Manifold half of a UQD04 coolant coupling: the body only. Zero is the nose face.

**Fixed by the standard:** nose 11.07 ±0.025 mm, 16.1 mm long; valve bore 7.24 mm; ridge 15.4 mm.

**Socket:** a 35° cone stops the plug behind its nose. Coupled, four 3 mm balls sit at 21.7 mm and reach in to radius 7.04; they hold up to 237 N. Four 3.5 mm balls at 24.2 mm reach radius 6.90. The socket's mouth comes to 27.8 mm.

**Inside:** a poppet with a 4.1 mm long head and 9.3 mm fins behind, stopping on a 30° cone and moving 11 mm. Its 8.9 mm spring ends at 42.8 mm on a 9.8 × 0.6 mm washer, held by a snap ring for a 10 mm bore (0.8 mm wire).

**Port:** 9/16-18 UNF, 10 mm deep, O-ring 11.89 × 1.98 mm, 15 N m by spanner.

A 12.5 × 1.5 mm colour ring must show when coupled. Water-glycol, 20.7 bar. 50,000 yearly.

Nearly every surface here is round, so the body is turned from stainless 303 bar and only the hexagon is milled.

Behind the nose a 35° ramp matches the socket's cone and rises to the ridge. The latch groove follows, 12.3 mm at its root and 6.1 mm wide at the top, so both rows of balls drop in. Its 45° flanks let the balls climb out once the socket frees them.

The chamber is 9.5 mm across, 0.1 mm clear of the fins all round, and leaves a nose wall of 0.785 mm: 2.07 × 4.75/0.785 = 13 MPa at burst. A 30° cone joins it to the valve bore and stops the poppet.

The hexagon is 17 mm across flats and 4.2 mm wide, with the colour ring just ahead of it. The port seal sits in a 12.24 mm neck. Tightening pulls there with about 15/(0.2 × 0.0143) = 5,200 N, or 112 MPa over 47 mm².

CAD program (OpenSCAD, mm):

```openscad
// Plug body.

$fn = 96;

NOSE_D = 11.07;
NOSE_L = 16.1;
VALVE_D = 7.24;
RIDGE_D = 15.4;
RAMP = 35;
EDGE = 0.3;
BREAK = 0.1;
LEAD_IN = 30;
NOSE_R = 0.4;
RIDGE_END = 20.5;
GROOVE_D = 12.3;
GROOVE_END = 26.6;
GROOVE_R = 1.5;
HEX_AF = 17;
HEX_AT = 30;
HEX_END = 34.2;
FLANGE_D = 18.8;
STUD_D = 14.29;
STUD_L = 10;
STUD_AT = 36;
STUD_NECK_D = 12.24;
STUD_NECK_L = 2.2;
STUD_NECK_R = 0.4;
PLUG_L = STUD_AT + STUD_L;
CHAMBER_D = 9.5;
HEAD_L = 4.1;
SEAT_AT = 42.8;
SEAT_T = 0.6;
CLIP_D = 10;
CLIP_WIRE = 0.8;
CLIP_GROOVE_W = 1;
PLUG_GROOVE = [12.7, HEX_AT - 1.6, 1.6];  // root diameter, start, width
ARC_STEP = 10;  // degrees per facet of a fillet
eps = 0.01;

// Length of a cone between two diameters, at an angle to its axis.
function run(d0, d1, angle = 45) = abs(d1 - d0) / 2 / tan(angle);

// Corners are [diameter, z] or [diameter, z, fillet radius].
PLUG_NOSE = [
    [VALVE_D + 2 * BREAK, 0],
    [NOSE_D, 0, NOSE_R],
    [NOSE_D, NOSE_L, NOSE_R],
    [RIDGE_D, NOSE_L + run(NOSE_D, RIDGE_D, RAMP)]
];
LOCK_GROOVE = [
    [RIDGE_D, RIDGE_END, 2 * BREAK],
    [GROOVE_D, RIDGE_END + run(GROOVE_D, RIDGE_D), GROOVE_R],
    [GROOVE_D, GROOVE_END - run(GROOVE_D, RIDGE_D), GROOVE_R],
    [RIDGE_D, GROOVE_END]
];
PLUG_SHOULDER = [
    [RIDGE_D, HEX_AT],
    [FLANGE_D - 2 * EDGE, HEX_AT],
    [FLANGE_D, HEX_AT + EDGE]
];
PLUG_FLANGE = [
    [FLANGE_D, STUD_AT - EDGE],
    [FLANGE_D - 2 * EDGE, STUD_AT]
];
STUD_NECK = [
    [STUD_NECK_D, STUD_AT, STUD_NECK_R],
    [STUD_NECK_D, STUD_AT + STUD_NECK_L],
    [STUD_D, STUD_AT + STUD_NECK_L + run(STUD_NECK_D, STUD_D)]
];
STUD_END = [
    [STUD_D, PLUG_L - run(STUD_NECK_D, STUD_D)],
    [STUD_NECK_D, PLUG_L]
];
PLUG_BORE = [
    [VALVE_D, BREAK],
    [VALVE_D, HEAD_L],
    [CHAMBER_D, HEAD_L + run(VALVE_D, CHAMBER_D, LEAD_IN)],
    [CHAMBER_D, SEAT_AT - 2 * EDGE],
    [CLIP_D, SEAT_AT - EDGE],
    [CLIP_D, PLUG_L - EDGE],
    [CLIP_D + 2 * EDGE, PLUG_L]
];
CLIP_GROOVE = [CLIP_D + CLIP_WIRE, SEAT_AT + SEAT_T + CLIP_WIRE - CLIP_GROOVE_W, CLIP_GROOVE_W];  // square floor

function reverse(list) = [for (i = [len(list) - 1 : -1 : 0]) list[i]];
function unit(v) = v / norm(v);
function point(corner) = [corner[0] / 2, corner[1]];

// Points of the arc that rounds corner p between its neighbours.
function fillet(before, p, after, r) =
    let (
        a = unit(before - p),
        b = unit(after - p),
        half = acos(a * b) / 2,
        centre = p + unit(a + b) * r / sin(half),
        from = p + a * r / tan(half) - centre,
        start = atan2(from[1], from[0]),
        turn = sign(cross(b, a)) * (180 - 2 * half),
        steps = ceil(abs(turn) / ARC_STEP)
    )
    [for (i = [0 : steps])
        let (angle = start + turn * i / steps)
        centre + r * [cos(angle), sin(angle)]];

// Half section of a turned piece.
module section(corners) {
    n = len(corners);
    polygon([
        for (i = [0 : n - 1])
            let (c = corners[i], p = point(c))
            each len(c) > 2
                ? fillet(point(corners[(i + n - 1) % n]), p, point(corners[(i + 1) % n]), c[2])
                : [p]
    ]);
}

// Half section of a square groove, open at the mouth diameter.
module groove(size, mouth) {
    root_r = size[0] / 2;
    mouth_r = mouth / 2 + sign(mouth - size[0]) * eps;
    translate([min(root_r, mouth_r), size[1]])
        square([abs(mouth_r - root_r), size[2]]);
}

module plug() {
    rotate_extrude()
        difference() {
            section(concat(PLUG_NOSE, LOCK_GROOVE, PLUG_SHOULDER, PLUG_FLANGE,
                           STUD_NECK, STUD_END, reverse(PLUG_BORE)));
            groove(PLUG_GROOVE, RIDGE_D);
            groove(CLIP_GROOVE, CLIP_D);
        }
}

// Everything outside the wrench flats.
module hexagon() {
    translate([0, 0, -eps])
        linear_extrude(HEX_END + eps)
            difference() {
                circle(r = FLANGE_D);
                circle(d = HEX_AF / cos(30), $fn = 6);
            }
}

difference() {
    plug();
    hexagon();
}
```
